The battery bay in a robotic mower's underside, with a mouth of 132 × 46.5 mm and 3 mm corners, needs a cover that keeps out rain, sap and a garden hose. From the mouth's middle, six M4 threaded inserts lie at x −70, 0 and 70 mm, y ±31.5 mm in the flat floor round it, in bosses closed at the top; a foam gasket 2 mm thick and 4.3 mm wide runs round the mouth. The battery rests on a strap, held by two screws at x ±58.5 mm, y 0, whose 8 mm heads end 2 mm above the floor's outer face. A switch and a vent leave 168 mm of width, and the floor's edge leaves 80 mm the other way. Owners open it to change the battery; 30,000 a year.

The seal must not depend on how hard an owner turns the screws. The hatch therefore meets the floor face to face at its border, and a recess 1.3 mm deep squeezes the 2 mm foam by 35 % every time. All six screws stand outside the foam, so their holes need no sealing.

It is a plate of 154 × 76 × 3.2 mm. A raised lip, 2 mm thick, enters the mouth with 0.4 mm to spare all round; it centres the hatch while the screws are started and stiffens the plate. The hollow inside the lip leaves room for what hangs below the battery.

PP-GF30 takes up almost no water and stays flat between screws 70 mm apart. The part is moulded with its parting line at the face that meets the floor, and the outer edge is drafted by 2°.

The model, in CadQuery:

```python
"""Hatch. z = 0 is the face that meets the floor round the mouth, and +z points up into the bay."""

import cadquery as cq

GASKET_GAP = 1.3
BAY_MOUTH = (132, 46.5)
HATCH, HATCH_SCREWS = (154, 76, 3.2), [(x, y) for x in (-70, 0, 70) for y in (-31.5, 31.5)]


def rounded(width, length, radius):
    return cq.Sketch().rect(width, length).vertices().fillet(radius)


def draw(sketch, root, tip, draft=0):
    """Extrudes a plan sketch from the height root to the height tip, narrowing by its draft."""
    return cq.Workplane("XY", origin=(0, 0, root)).placeSketch(sketch).extrude(tip - root, taper=draft)


(w, l), thick = BAY_MOUTH, HATCH[2]
hatch = (
    draw(rounded(*HATCH[:2], 7), 0, -thick, 2)
    .cut(draw(rounded(w + 9.6, l + 9.6, 7.8), 0, -GASKET_GAP))
    .union(draw(rounded(w - 0.8, l - 0.8, 2.6), -GASKET_GAP - 0.5, 2, 2))
    .cut(draw(rounded(w - 4.8, l - 4.8, 1), 2, -0.7))
    .cut(cq.Workplane("XY").pushPoints(HATCH_SCREWS).circle(4.5 / 2).extrude(-thick))
)

result = hatch
```
